Second shaft of a three-stage gearbox in a floor robot. It takes the drive from a horizontal motor and passes it to a vertical-axis gear. Datum: its own vertical axis, with the motor's axis at z = 0.

- It turns on a fixed 2.0 mm steel pin, greased, between end faces at z = 3.1 and 10.85 mm.
- Input: acetal pinion below it, 10 teeth, module 0.5, root radius 2.03 mm, tip radius 3.1 mm, lying 7.5 to 12.5 mm from the pin. Reduction 4:1.
- Output: acetal wheel, 43 teeth, module 0.5, shift −0.3, axis 14 mm away, z = 5.2 to 7.2 mm. Reduction 3.3:1. Below that wheel its hub is 4.4 mm across.
- Up to 2,500 rpm; 10.4 mN m at stall.
- 200,000 a year.

Both partners are acetal, so this gear is nylon 6; unlike plastics wear each other less. Crown wheel and pinion come out of the mould as one piece, with no joint to slip.

Four to one on ten teeth gives 40 crown teeth, pointing down at the motor's pinion. They run from radius 9.7 to 11.1 mm. The disc above them ends at about 11.25 mm, which clears the next gear's hub by 0.5 mm; a much larger wheel would foul it. The teeth taper toward their tips, which reach down to z = 2.15 mm, 0.12 mm clear of the pinion's roots; the mesh pushes the gear up and keeps them clear.

The upper pinion has 13 teeth, shifted +0.3 to strengthen the roots and match the wheel's −0.3. It overlaps the wheel by 0.7 mm below and 0.5 mm above, more than the end play. At stall its teeth carry 10.4/3.25 = 3.2 N.

The bore is 2.1 mm, 0.1 mm over the pin, and 7.55 mm long, which leaves 0.2 mm of end play.

The model, in CadQuery:

```python
"""First gear. Here z = 0 is the floor under the robot, so the motor's axis lies at z = 30.2."""

import math
import cadquery as cq

DRAFT = 1  # walls
RIB_DRAFT = 0.6  # ribs, bosses and bores
JOURNAL_PLAY = 0.1  # greased bores that run on steel pins and shafts
LEAD_IN = 0.3
FIRST_TEETH, FIRST_CROWN, FIRST_REACH = 40, [(9.7, 0.45, 1.08), (11.1, 0.28, 1.5)], (2.15, 3.25)
FIRST_PINION = (0.5, 13, 0.3)
BACKLASH, PRESSURE_ANGLE, CROWN_DISC = 0.1, 20, 1.25
SECOND_Z = 35.4
SECOND_T = 2
GEAR_TOP = 41
GEAR_HUB_D = 4.4
PIN_D = 2
MOTOR_Z = 30.2
GEAR_FOOT = MOTOR_Z + FIRST_REACH[1]


def polar(radius, angle):
    return radius * math.cos(math.radians(angle)), radius * math.sin(math.radians(angle))


def lean(height, draft=RIB_DRAFT):
    """How far a drafted face moves over that height."""
    return abs(height) * math.tan(math.radians(draft))


def turned(*profile):
    """The solid that an outline of (radius, z) sweeps round the z axis."""
    return cq.Workplane("XZ").polyline(profile).close().revolve(360, (0, 0), (0, 1))


def post(d, start, end, draft=RIB_DRAFT):
    """A round post or bore, d across at z = start, that widens by its draft toward z = end."""
    return turned((0, start), (d / 2, start), (d / 2 + lean(end - start, draft), end), (0, end))


def bore(d, start, end):
    """A hole with a lead-in at its mouth, z = start."""
    way = math.copysign(LEAD_IN, end - start)
    return turned((0, start), (d / 2 + LEAD_IN, start), (d / 2, start + way), (d / 2, end), (0, end))


def spur_gear(gear, z0, z1):
    """An involute gear with a tooth on +x."""
    module, teeth, shift = gear
    angle = math.radians(PRESSURE_ANGLE)
    base, root = module * teeth / 2 * math.cos(angle), module * (teeth / 2 - 1.25 + shift)
    tip, start = module * (teeth / 2 + 1 + shift), max(base, root)

    def half(r):
        roll = math.acos(min(base / r, 1))
        thick = math.pi / 2 + 2 * shift * math.tan(angle) - BACKLASH / 2 / module
        return math.degrees(thick / teeth + math.tan(angle) - angle - math.tan(roll) + roll)

    radii = (start, start + 0.4 * (tip - start), tip)
    outline = cq.Workplane("XY", origin=(0, 0, z0)).moveTo(*polar(start, -half(start)))
    for k in range(teeth):
        a, pitch = 360 * k / teeth, 360 / teeth
        rise, fall = [polar(r, a - half(r)) for r in radii], [polar(r, a + half(r)) for r in radii[::-1]]
        outline = outline.threePointArc(rise[1], rise[2]).lineTo(*fall[0]).threePointArc(fall[1], fall[2])
        floor = [polar(root, a + half(start) + 0.5), polar(root, a + pitch - half(start) - 0.5)] if start > root else []
        for p in [*floor, polar(start, a + pitch - half(start))]:
            outline = outline.lineTo(*p)
    return outline.close().extrude(z1 - z0)


def crown_wheel(teeth, sections, axis_z, reach):
    """A disc with teeth that point down at a pinion whose axis lies at axis_z."""
    tip_z, root_z = axis_z + reach[0], axis_z + reach[1]
    outlines = [
        cq.Wire.makePolygon(
            [cq.Vector(r, -tip / 2, tip_z), cq.Vector(r, tip / 2, tip_z), cq.Vector(r, root / 2, root_z), cq.Vector(r, -root / 2, root_z)],
            close=True,
        )
        for r, tip, root in sections
    ]
    tooth = cq.Solid.makeLoft(outlines, True)
    ring = cq.Workplane("XY").polarArray(0, 0, 360, teeth).eachpoint(lambda loc: tooth.moved(loc))
    return post(2 * sections[-1][0] + 0.3, root_z + CROWN_DISC, root_z, DRAFT).union(ring)


teeth_top = SECOND_Z + SECOND_T + 0.5
result = (
    crown_wheel(FIRST_TEETH, FIRST_CROWN, MOTOR_Z, FIRST_REACH)
    .union(spur_gear(FIRST_PINION, GEAR_FOOT + CROWN_DISC, teeth_top))
    .union(post(GEAR_HUB_D, GEAR_TOP, teeth_top))
    .cut(bore(PIN_D + JOURNAL_PLAY, GEAR_FOOT, GEAR_TOP))
)
```
